- Carries the turning of a belt pulley forward to a hollow strain wave reducer in a robot's elbow.
- Heights count from the reducer's input face toward the rear.
- Reducer input: 62 mm register, 3 mm deep; four M4 on a 77 mm circle; 86 mm outside diameter.
- Ball bearing 65 × 85 × 10 mm at 137 to 147 mm. Its outer ring floats in the housing, so the inner ring must be held both ways on this part.
- Pulley at 156.5 to 178 mm, bore 64 mm, with a keyway for a 4 × 4 × 16 mm key and a set screw.
- A tube of 54 mm outside diameter, which turns only slowly, passes right through.
- Bearing and pulley go on from the rear.
- 2,250 rpm; 5 N m at peak.
- 400 a year.

Everything is round and the torque is small, so this is a turned piece. Thick 6061-T6 tube keeps the spinning mass low and wastes little metal in the bore.

The 56 mm bore leaves 1 mm all round the inner tube. A flange, 86 mm across and 5 mm thick, takes the four screws, and a 2 mm spigot centres it in the reducer.

From there the diameters step down toward the rear: 68, 65, then 64 mm. The pulley slides on freely, and the bearing is pressed only over the last 20 mm. The bearing stops against the 68 mm shoulder, and a circlip in a 62 mm groove holds it from behind. The pulley stops against the end of the 65 mm seat.

The thin spot is under the keyway, which is 2.5 mm deep and leaves 1.5 mm of wall. The key's force is only 5 N m / 0.032 m = 156 N, so I accept that rather than enlarge bearing and pulley.

The part in CadQuery (millimetres):

```python
"""J4 drive tube. Z runs to the rear, from the reducer's output face, which lies 68 mm ahead of its input face."""

import cadquery as cq

CLEAR = {3: 3.4, 4: 4.5, 5: 5.5, 6: 6.6, 8: 9, 10: 11, 12: 13.5, 14: 15.5}
KEY_W, KEY_L, KEY_SEAT = 4, 16, 2.5  # DIN 6885 A
PLAY = 0.04  # off the shaft, on spigots and slip fits
TIGHT = 0.015
LEAD = 0.5  # a shaft's step deeper than this gets a lead-in chamfer, of 0.3
J4_FACE = 280
ELBOW_BACK = 65
J4_BORE = 56
J4_LENGTH = 68
J4_INPUT_CIRCLE = 77
J4_INPUT_DEPTH = 5
J4_BEARING = (65, 85, 10)  # 6813
J4_CLIP_GROOVE = 62
J4_CLIP_GROOVE_W = 2.65
TEETH_FROM = 11
RIM_T = 1.5
HUB_END = 31
PULLEY_BORE = 64


def shaft_profile(start, *lengths):
    """Steps with a lead-in wherever a part slides on from an end."""
    profile, widest = [], max(range(len(lengths)), key=lambda k: lengths[k][0])
    for k, (d, end) in enumerate(lengths):
        r = d / 2
        rises = k == 0 or lengths[k - 1][0] < d - 2 * LEAD
        falls = k == len(lengths) - 1 or lengths[k + 1][0] < d - 2 * LEAD
        profile += [(r - 0.3, start), (r, start + 0.3)] if rises and k <= widest else [(r, start)]
        profile += [(r, end - 0.3), (r - 0.3, end)] if falls and k >= widest else [(r, end)]
        start = end
    return profile


def bore_profile(start, d, end):
    """A bore with a lead-in at both mouths."""
    r = d / 2
    return [(r + 0.3, start), (r, start + 0.3), (r, end - 0.3), (r + 0.3, end)]


REAR_WALL = J4_FACE - ELBOW_BACK
FRONT, REAR = J4_LENGTH - 2, REAR_WALL + HUB_END

outside = shaft_profile(
    FRONT,
    (62 - PLAY, J4_LENGTH),
    (86, J4_LENGTH + J4_INPUT_DEPTH),
    (68, REAR_WALL - J4_BEARING[2]),
    (J4_BEARING[0] + TIGHT, REAR_WALL),
    (J4_CLIP_GROOVE, REAR_WALL + J4_CLIP_GROOVE_W),
    (J4_BEARING[0] + TIGHT, REAR_WALL + TEETH_FROM - RIM_T),
    (PULLEY_BORE - PLAY, REAR),
)
inside = bore_profile(FRONT, J4_BORE, REAR)

tube = (
    cq.Workplane("XZ")
    .polyline(outside + inside[::-1])
    .close()
    .revolve(360, (0, 0, 0), (0, 1, 0))
)

drive_key = (
    cq.Workplane(
        cq.Plane(
            origin=(PULLEY_BORE / 2 - KEY_SEAT, 0, REAR_WALL + TEETH_FROM + 1 + KEY_L / 2),
            xDir=(0, 0, 1),
            normal=(1, 0, 0),
        )
    )
    .slot2D(KEY_L, KEY_W)
    .extrude(KEY_W)
)

input_holes = (
    cq.Workplane("XY", origin=(0, 0, J4_LENGTH))
    .polarArray(J4_INPUT_CIRCLE / 2, 45, 360, 4)
    .circle(CLEAR[4] / 2)
    .extrude(J4_INPUT_DEPTH)
)

result = tube.cut(drive_key).cut(input_holes)
```
